- Mounting plate for the air valves in a machine's cabinet; it is fitted with its valves on the bench.
- Datum: the middle of four round supports with M6 threads, 270 mm apart across and 150 up.
- Valve block: 1.6 kg, base 150 x 60 and 26 high, centred 40 mm to the right. Two holes for M4 lie 68 mm to each side of its centre.
- Dump valve: 0.3 kg, base 40 x 56 and 26 high, centred 95 left and 60 down. Its two M4 holes are 12 left and 20 up, and 12 right and 20 down, from its centre.
- Screws go in from the front only, once the plate is in the cabinet.
- Dry air, some condensation. 120 a year.

The valves must come off from the front, so the plate itself holds the threads. That decides its thickness: 4 mm gives M4 nearly six turns, while 2 mm sheet would give fewer than three. M4 x 30 screws pass the 26 mm bases and use all 4 mm.

Galvanised DX51D needs no paint and stands some condensation, though its cut edges may rust in time. The outline and the four 6.6 holes are laser-cut; the four M4 holes are then drilled and tapped in a jig.

The plate is 300 x 180, which leaves 15 mm outside the four 6.6 holes at 270 x 150. The dump valve's base reaches 88 mm below the middle, just inside the edge at 90. Corners have a radius of 3, for the fitter's hands.

At 1.7 kg it weighs about as much as the valves it carries. A folded thinner sheet would be lighter, but would need rivet nuts.

The model, in CadQuery:

```python
"""Valve plate."""

import cadquery as cq


def about(centre, points):
    return [(centre[0] + u, centre[1] + v) for u, v in points]


CLEAR = {3: 3.4, 4: 4.5, 5: 5.5, 6: 6.6, 8: 9, 10: 11}  # ISO 273
MOUNT_T = 4
VALVE_PLATE = (300, 180)
MOUNT_EDGE = 15
ISLAND_AT = (40, 0)
ISLAND_SCREWS = [(-68, 0), (68, 0)]
DUMP_AT = (-95, -60)
DUMP_SCREWS = [(-12, 20), (12, -20)]


def mounting_plate(size, *tappings):
    plate = (
        cq.Workplane("XY")
        .box(*size, MOUNT_T, centered=(True, True, False))
        .translate((0, 0, -MOUNT_T))
        .edges("|Z")
        .fillet(3)
    )
    mount_holes = (
        cq.Workplane("XY")
        .rarray(size[0] - 2 * MOUNT_EDGE, size[1] - 2 * MOUNT_EDGE, 2, 2)
        .circle(CLEAR[6] / 2)
        .extrude(-MOUNT_T)
    )
    plate = plate.cut(mount_holes)
    # a thread is drawn at its major diameter
    for d, points in tappings:
        plate = plate.cut(cq.Workplane("XY").pushPoints(points).circle(d / 2).extrude(-MOUNT_T))
    return plate


result = mounting_plate(VALVE_PLATE, (4, about(ISLAND_AT, ISLAND_SCREWS) + about(DUMP_AT, DUMP_SCREWS)))
```
